The shaft of a concert ukulele's neck carries the fretboard and is gripped by the player's hand; 20,000 are needed a year. With the datum on the fretboard's glue face under the nut's front edge, the board is 35 mm wide there and 46.4 mm wide 211.3 mm towards the body, where the shaft butts on the body; a heel block is glued on 17 mm below the datum face, and a 12.5 mm thick head, tilted back by 14° from a line 4.5 mm beyond the datum, is glued on along its rear plane. Strings pull 150 N, 5.4 mm above the face at the nut, and at 60.6 mm from the nut their tops, 6.7 mm above the face, may be at most 23 mm from the back of the neck.

Mahogany is stable and carves cleanly. I saw the shaft from a 17 mm board with the grain along it, and carve it only after heel and head are glued on, so the curves run through all three.

The back is a rounded U, about 12.7 mm deep at the nut and 15.7 before the heel's sweep. At 60.6 mm it is 13.8 deep, so the hand spans 20.5 mm. At the nut the strings bend the neck with 150 x 10.9 = 1,640 N mm, which is about 3 MPa on the bare wood.

The head's rear plane, carried on, cuts the shaft in a scarf about 53 mm long. It leaves the glue face 47 mm from the nut, where the fretboard hides it, and runs out at the back under the nut. Its thin edge would break off if it were carved before gluing.

The U is drawn 0.3 mm wider than the board on each side and cut off at the board's width. This leaves a small flat below the board's edge.

The part in CadQuery (millimetres):

```python
"""Neck."""

import math
import cadquery as cq

SCALE = 381
JOINT_FRET = 14
BOARD_L = 260
NUT_W = 35
END_W = 49
NECK_T, NECK_T_HEEL = 12.5, 16  # at the nut and at the heel
SHAFT_T = 17  # the shaft's board: the heel is stacked on it, and the head scarfed to it
HEEL_D, HEEL_L, HEEL_SLOPE, HEEL_R = 60, 11, 60, 32
THROAT_Y, THROAT_SLOPE, THROAT_FLARE, THROAT_L = 6.5, 35, 0.035, 32  # the round back runs out into the head's full thickness
SIDE_LAND = 0.3  # the round back is this much wider than the board, and so leaves a flat below the binding
HEAD_TILT = 14
HEAD_T = 12.5
NUT_T = 4.5


def fret_y(n):
    """Fret n, from the nut."""
    return -SCALE * (1 - 2 ** (-n / 12))


def board_half(y):
    """Half the width of the bound board at y from the nut."""
    return NUT_W / 2 - y * (END_W - NUT_W) / 2 / BOARD_L


NECK_L = -fret_y(JOINT_FRET)
tilt = math.radians(HEAD_TILT)
HEAD = cq.Plane(origin=(0, NUT_T, 0), xDir=(1, 0, 0), normal=(0, math.sin(tilt), math.cos(tilt)))  # the head's face, from the nut


def shaft_outline():
    return [(side * board_half(y), y) for side, y in ((1, -NECK_L), (1, NUT_T), (-1, NUT_T), (-1, -NECK_L))]


def neck_back():
    """The round back of the neck from heel to head: U sections hung from a crest line."""
    heel, throat = (math.tan(math.radians(a)) for a in (HEEL_SLOPE, THROAT_SLOPE))
    crest = cq.Wire.makePolygon([
        cq.Vector(0, -NECK_L - 2, -HEEL_D - (HEEL_L + 2) * heel),
        cq.Vector(0, -NECK_L + HEEL_L + (HEEL_D - NECK_T_HEEL) / heel, -NECK_T_HEEL),
        cq.Vector(0, NUT_T + THROAT_Y, -NECK_T),
        cq.Vector(0, NUT_T + THROAT_L, -NECK_T - (THROAT_L - THROAT_Y) * throat),
    ]).fillet(HEEL_R)
    sections = []
    for k in range(41):
        _, y, z = crest.positionAt(k / 40).toTuple()
        half = board_half(y) + SIDE_LAND + THROAT_FLARE * max(y - NUT_T, 0) ** 2
        section = (
            cq.Workplane("XZ", origin=(0, y, 0))
            .bezier([(half, 0), (half, z * 4 / 3), (-half, z * 4 / 3), (-half, 0)])
            .lineTo(-half, 1)
            .lineTo(half, 1)
            .close()
        )
        sections.append(section.val())
    return cq.Workplane(obj=cq.Solid.makeLoft(sections))


# What lies above the scarf joint belongs to the head
above_scarf = (
    cq.Workplane(HEAD)
    .workplane(offset=-HEAD_T)
    .rect(2 * END_W, BOARD_L)
    .extrude(2 * HEAD_T)
)

# The origin lies under the nut's front edge, on the fretboard's glue face.
neck = (
    cq.Workplane("XY")
    .polyline(shaft_outline())
    .close()
    .extrude(-SHAFT_T)
    .intersect(neck_back())
    .cut(above_scarf)
)

result = neck
```
